This is the first bone of a robot finger, from the knuckle to the middle joint. All ten fingers and thumbs use it: 3,000 a year.

Datum: the knuckle's axis, along y. The finger points down z and curls toward −x.

- Servo: its 14 mm horn faces −y at y = −5.4, with a 4 mm pilot 1.5 high and two M2 threads at z ±4.7. Its fixed head, 16 round, fills y from −5 to 6.5.
- Fingertip bone: turns on a 2.5 mm pin at z = −42, in a fork whose slot runs from y = −6.5 to −0.7. Its ends have a radius of 7.5. It curls by 80 degrees.
- A moving link lies at y = 6.8 and beyond.
- A rubber sleeve is glued round the bone.

The servo gives 1.2 N m at peak. As it also curls the tip, that is about 11 N at the fingertip.

The bone needs pockets from both sides and screw wells. Sintered PA12 makes all that without tools or draft, but is too weak for the ear at the knuckle. So the bone must be milled from aluminium 6061-T6, which its shape allows: all pockets and wells are open along y.

At the knuckle only an ear is left, from y = −10 to −5.4, so the servo's head has the other side to itself. Two M2 screws and a pilot hole fix the ear to the horn. Peak torque bends it in its own plane with 1,200 N mm / 196 mm³ = 6 MPa. The link bends it more, across its thickness. To hold 11 N at the fingertip, 32 mm beyond the pin, the link pulls 3.7 mm beside the pin with 11 × 32 / 3.7 = 95 N. It lies 15 mm from the middle of the ear. Beside the lower screw's well, which is 4.2 mm across, the ear has 11.6 mm of its width left, or 11.6 × 4.6² / 6 = 41 mm³, which makes 95 × 15 / 41 mm³ = 35 MPa. Together that is about 41 MPa. Sintered PA12 breaks at about 45 MPa, a factor of only 1.1, which is too little for a part that every grip loads. Aluminium 6061-T6 yields at about 240 MPa, a factor of 5.9.

The middle is solid and about 15 mm wide. It stops at y = 6.2, which leaves 0.6 mm to the link.

At the far end a tongue 5.2 mm thick enters the fork with 0.3 mm each side. Its hole is 2.7 mm, so the pin turns here and can be fixed in the tip. Beside the tongue the bone is cut back much further on the palm's side, so that the fork can fold in. The round cut there is 17.6 mm across. With 16.6 mm, the fork's edge would run 0.14 mm into the corner between the round and the slanted cut at 80 degrees, and the tip would stop at about 78 degrees. With 17.6 mm that corner clears the edge, which lies 7.5 mm from the pin, by 8.8 × cos 27.6° − 7.5 = 0.3 mm.

The model, in CadQuery:

```python
"""Finger proximal."""

import math
import cadquery as cq

FAR = 500

PROXIMAL = 42
FINGER_R = 7.5
FINGER_Y = (-10, 6.2)
FINGER_SLOT, FINGER_PIN, FINGER_PLAY = (-6.5, -0.7), 2.5, 0.3
HORN_Y = (-5.4, -0.6)
HORN_PILOT = 4
HORN_FLOOR = 2.6
HORN_HOLES = [(0, -4.7), (0, 4.7)]


def station(y):
    """The workplane square to the y axis; its coordinates are (x, z) and its normal is -y."""
    return cq.Workplane("XZ", origin=(0, y, 0))


def finger_section(r, y=FINGER_Y):
    """A long bar along z with the finger's rounded section."""
    return (
        cq.Workplane("XY")
        .center(0, (y[0] + y[1]) / 2)
        .rect(2 * r, y[1] - y[0])
        .extrude(2 * PROXIMAL, both=True)
        .edges("|Z")
        .fillet(4)
    )


def make_proximal():
    y0, y1 = FINGER_Y
    top_r, tip_r = 8, FINGER_R - 0.5
    sin = (top_r - tip_r) / PROXIMAL
    cos = math.sqrt(1 - sin**2)

    bone = (
        station(y0)
        .moveTo(top_r * cos, -top_r * sin)
        .threePointArc((0, top_r), (-top_r * cos, -top_r * sin))
        .lineTo(-tip_r * cos, -PROXIMAL - tip_r * sin)
        .threePointArc((0, -PROXIMAL - tip_r), (tip_r * cos, -PROXIMAL - tip_r * sin))
        .close()
        .extrude(y0 - y1)
        .intersect(finger_section(8.2))
    )

    horn = station(HORN_Y[0])
    depth = y1 - HORN_Y[0]
    bone = bone.cut(horn.circle(17.5 / 2).extrude(-depth)).cut(
        horn.polyline([(-20, -3), (0, -8), (20, -8), (20, 20), (-20, 20)]).close().extrude(-depth)
    )

    for a, b in ((y0, FINGER_SLOT[0] + FINGER_PLAY), (FINGER_SLOT[1] - FINGER_PLAY, y1)):  # the round lets the fork's edge pass at 80 degrees
        bone = bone.cut(
            station(a).center(0, -PROXIMAL).circle(FINGER_R + 1.3).extrude(a - b)
        ).cut(
            station(a)
            .polyline([(-20, 26 - PROXIMAL), (0, -PROXIMAL), (20, 4 - PROXIMAL), (20, -FAR), (-20, -FAR)])
            .close()
            .extrude(a - b)
        )

    # Pilot and screw holes for a finger servo's horn
    bone = bone.cut(horn.circle((HORN_PILOT + 0.2) / 2).extrude(2))
    bone = (
        bone.copyWorkplane(station(y0))
        .pushPoints(HORN_HOLES)
        .cboreHole(2.2, 4.2, HORN_Y[0] - HORN_FLOOR - y0)
    )

    return (
        bone.copyWorkplane(station(y0))
        .pushPoints([(0, -PROXIMAL)])
        .hole(FINGER_PIN + 0.2)
    )


result = make_proximal()
```
